The upper rear edge of a robot's plastic pelvis cover hangs from two of these, one either side of the middle; 200 a year are needed. Heights count from the hip axis. At the top, a 6 mm aluminium plate has an M3 thread in its rear edge at 63 mm. At the bottom, the cover has a 3.4 mm hole at 9 mm, and its inner face lies 3.42 mm behind that plate's edge. The cover weighs about 0.1 kg and is shaken at 2.5 g. A 6 mm cable is tied to one stay at 28 mm, so the stay needs clear edges there. The cover is screwed on from behind, where nobody can hold a nut.

The gap between plate and cover is 3.42 mm, so a flat strip of 3.42 mm sheet fills it with no bends or spacers. It is cut by laser from 6061, 12 mm wide and 70 mm long with 3 mm corners.

The top has a plain 3.4 mm hole for a screw into the plate's edge. The bottom is tapped M3 through the full thickness, nearly seven turns, so the cover's screw needs no nut. Sheet half as thick would leave about three turns.

Load hardly matters. Even if one stay carried the whole shaken cover, 2.5 N at 54 mm below the top screw gives 2.5 × 54 / 16.8 = 8 MPa across that screw's hole. The edges are straight between the holes, and free from the cover's upper edge at 16 mm to the plate's underside at 60 mm, so the cable's tie can sit anywhere between those two.

The model, in build123d:

```python
"""Pelvis stay."""

import math
from dataclasses import dataclass, replace
from build123d import *

Y = Vector(0, 1, 0)
PITCH = {2.5: 0.45, 3: 0.5, 4: 0.7, 5: 0.8, 6: 1, 8: 1.25}  # ISO 261 coarse threads
CLEARANCE = {2.5: 2.7, 2.9: 3.4, 3: 3.4, 4: 4.5, 5: 5.5, 6: 6.6, 8: 9}  # ISO 273
COUNTERBORE = {2.9: 6.5, 3: 6.5, 4: 7.8, 5: 9.5, 6: 11}
CAP, BUTTON, SUNK, TAPPING = "ISO4762", "ISO7380", "ISO10642", "TAPPING"  # caps 12.9, the others 10.9; every metric thread is set with medium thread locker


@dataclass(frozen=True)
class Screws:
    """Like screws: where their heads bear, the way they point, and the thickness they pass before the thread."""
    kind: str
    d: float
    length: float
    grip: float
    way: Vector
    points: list

    @property
    def name(self):
        words = {CAP: "Cap screw M", BUTTON: "Button screw M", SUNK: "Countersunk screw M", TAPPING: "Tapping screw "}
        return f"{words[self.kind]}{self.d:g}x{self.length:g}"

    def moved(self, place):
        return replace(self, way=heading(place, self.way), points=[spot(place, p) for p in self.points])


def spot(place, point):
    return (place * Pos(Vector(point))).position


def heading(place, way):
    return spot(place, way) - place.position


def grid(xs, ys, zs):
    return [Vector(x, y, z) for x in xs for y in ys for z in zs]


def both(*sizes):
    return [s * size for size in sizes for s in (-1, 1)]


WALL = 2  # covers
PLATE = 3.42
JACKET = 60
COLUMN_PLATE = (122, 120, 6)
STAY_X, STAY_WIDTH, STAY_Z = 17, 12, (2, 68)
STAY_SCREWS = Screws(BUTTON, 3, 10, PLATE, Y, grid(both(STAY_X), [-JACKET], [JACKET + COLUMN_PLATE[2] / 2]))
STAY_APRON_SCREWS = Screws(BUTTON, 3, 6, WALL, Y, grid(both(STAY_X), [-JACKET - WALL], [9]))
FOOTED = (Align.CENTER, Align.CENTER, Align.MIN)
CUT = Mode.SUBTRACT


def at_y(y):
    """Sketch plane with X across and Z up; it extrudes backward."""
    return Plane.XZ.offset(-y)


def rods(points, way, d, length, mode=Mode.ADD):
    with Locations(*[Plane(p, z_dir=way) for p in points]):
        Cylinder(d / 2, length, align=FOOTED, mode=mode)


def holes(points, way, d, depth):
    rods(points, way, d, depth, CUT)


def clearance_holes(screws, sunk=0):
    """Holes that screws pass, with counterbores that reach so far back from the heads' seats."""
    holes([p - screws.way * 0.5 for p in screws.points], screws.way, CLEARANCE[screws.d], screws.grip + 1)
    if sunk:
        holes(screws.points, -screws.way, COUNTERBORE[screws.d], sunk)
    if screws.kind == SUNK:
        with Locations(*[Plane(p, z_dir=screws.way) for p in screws.points]):
            Cone(1.12 * screws.d, 0, 1.12 * screws.d, align=FOOTED, mode=CUT)


def tapped_holes(screws, through=0):
    """Threads for screws: through a wall of that thickness, or blind with the tap drill running on."""
    mouths, pitch = [p + screws.way * screws.grip for p in screws.points], PITCH[screws.d]
    depth = through or math.ceil(screws.length - screws.grip + 1.5 * pitch)
    holes(mouths, screws.way, screws.d, depth)
    if not through:
        holes(mouths, screws.way, round(screws.d - pitch + 0.001, 2 if screws.d < 3 else 1), depth + 2 * pitch)


with BuildPart() as stay:
    with BuildSketch(at_y(PLATE - JACKET)):
        with Locations((STAY_X, sum(STAY_Z) / 2)):
            RectangleRounded(STAY_WIDTH, STAY_Z[1] - STAY_Z[0] + 4, 3)
    extrude(amount=PLATE)
    clearance_holes(STAY_SCREWS)
    tapped_holes(STAY_APRON_SCREWS, PLATE)

result = stay.part
```
